The staves of a mandolin's bowl end bluntly at the tail, 5 mm from the bowl's axis, and leave a bare patch. A cover must hide it and give the string anchor a smooth seat. Heights are from the axis. The rim's outer face is flat for 7 mm each side of the middle, then bends at 110 mm radius for 14 degrees, 85 mm for 68 and 195 mm beyond, with 4 mm straights between. The edge binding sits above, its underside at 26.2 mm.

The anchor plate bears on the cover, pushed inward by up to 480 N. Its three 2.5 mm screws pass through at 13 mm left and right, 12 mm up, and on the centre line, 4 mm up. Four rivet heads, 4.4 mm across and 0.9 mm high, stand out of its back 21 mm up, at 5.8 and 17.4 mm either side. The cover shows, so it should look finished. 300 a year.

A strip of walnut, cut flat and bent hot round the tail, covers the patch and matches a wooden bowl. At 1.2 mm it bends to 85 mm radius with 0.7% strain, and it is thicker than the 0.9 mm rivet heads. Those lie in four 5.4 mm holes, so the anchor plate sits flat on wood instead of rocking on its rivets. Three 2.7 mm holes clear the screws.

The strip runs from the binding down to 10 mm below the axis, 5 mm past the stave tips. It reaches 150 mm along the rim to each side, beyond the tight bend. A concave 16 mm radius takes off each lower corner as a simple scroll.

It bends in one direction only while the bowl below the axis is round, so its lower edge can stand up to 0.4 mm off the staves. Glue fills that.

The model, in CadQuery:

```python
"""End cap."""

from math import cos, radians, sin
import cadquery as cq

TOP_T = 2.8  # the top's thickness; it is flat across
TAIL, TAIL_FLAT, LAND = 110, 7, 4  # from the origin to the tail, and the straights before and between the bends
BENDS = [(110, 14), (85, 68), (195, 24), (280, 19)]  # radius and angle, from tail to neck
RISE = 29  # from the axis up to the top's face
CAP_T, CAP_DROP, CAP_REACH, CAP_SCROLL = 1.2, 10, 150, 16
TAIL_SCREWS = [(-13, 17), (13, 17), (0, 25)]
TAIL_HOLE = 2.7
PIN_DROP = 8
RIVET_ROOM = 5.4
COURSE_BRIDGE = 11.6
COURSES = [k - 1.5 for k in range(4)]
PIN_SPOTS = [(c * COURSE_BRIDGE, PIN_DROP) for c in COURSES]


def on_rim(out, length, z=0):
    """A place on the profile: x along it, z outward. A negative length lies on the bass side."""
    side, left = -1 if length < 0 else 1, abs(length)
    x, y, heading, straight = 0, -TAIL - out, 0, TAIL_FLAT
    for radius, angle in BENDS:
        run = min(left, straight)
        x += run * cos(heading)
        y += run * sin(heading)
        left -= run
        r = radius + out
        turn = min(left / r, radians(angle))
        x += r * (sin(heading + turn) - sin(heading))
        y += r * (cos(heading) - cos(heading + turn))
        heading += turn
        left -= r * turn
        straight = LAND
    return cq.Plane(
        origin=(side * x, y, z),
        xDir=(cos(heading), side * sin(heading), 0),
        normal=(side * sin(heading), -cos(heading), 0),
    )


def cap_point(length, depth=0):
    """A point of the cap's outline, so deep under its outer face."""
    return on_rim(CAP_T, length).toWorldCoords((0, 0, -depth)).toTuple()[:2]


def tail_places(spots):
    """Places on the end cap, from sizes across and down from the top's face."""
    return [on_rim(CAP_T, across, RISE - down) for across, down in spots]


# lengths along the outer face at which the bends start and end
bend_1 = TAIL_FLAT
land_1 = bend_1 + (BENDS[0][0] + CAP_T) * radians(BENDS[0][1])
bend_2 = land_1 + LAND
land_2 = bend_2 + (BENDS[1][0] + CAP_T) * radians(BENDS[1][1])
bend_3 = land_2 + LAND

cap = (
    cq.Workplane("XY", origin=(0, 0, -CAP_DROP))
    .moveTo(*cap_point(0))
    .lineTo(*cap_point(bend_1))
    .threePointArc(cap_point((bend_1 + land_1) / 2), cap_point(land_1))
    .lineTo(*cap_point(bend_2))
    .threePointArc(cap_point((bend_2 + land_2) / 2), cap_point(land_2))
    .lineTo(*cap_point(bend_3))
    .threePointArc(cap_point((bend_3 + CAP_REACH) / 2), cap_point(CAP_REACH))
    .lineTo(*cap_point(CAP_REACH, CAP_T))
    .threePointArc(cap_point((bend_3 + CAP_REACH) / 2, CAP_T), cap_point(bend_3, CAP_T))
    .lineTo(*cap_point(land_2, CAP_T))
    .threePointArc(cap_point((bend_2 + land_2) / 2, CAP_T), cap_point(bend_2, CAP_T))
    .lineTo(*cap_point(land_1, CAP_T))
    .threePointArc(cap_point((bend_1 + land_1) / 2, CAP_T), cap_point(bend_1, CAP_T))
    .lineTo(*cap_point(0, CAP_T))
    .close()
    .extrude(CAP_DROP + RISE - TOP_T)
)
scroll = (
    cq.Workplane(on_rim(CAP_T, CAP_REACH, -CAP_DROP))
    .circle(CAP_SCROLL)
    .extrude(CAP_SCROLL, both=True)
)
cap = cap.cut(scroll).mirror("YZ", union=True)

for spots, diameter in [(TAIL_SCREWS, TAIL_HOLE), (PIN_SPOTS, RIVET_ROOM)]:
    for place in tail_places(spots):
        cap = cap.cut(cq.Workplane(place).circle(diameter / 2).extrude(2 * CAP_T, both=True))

result = cap
```
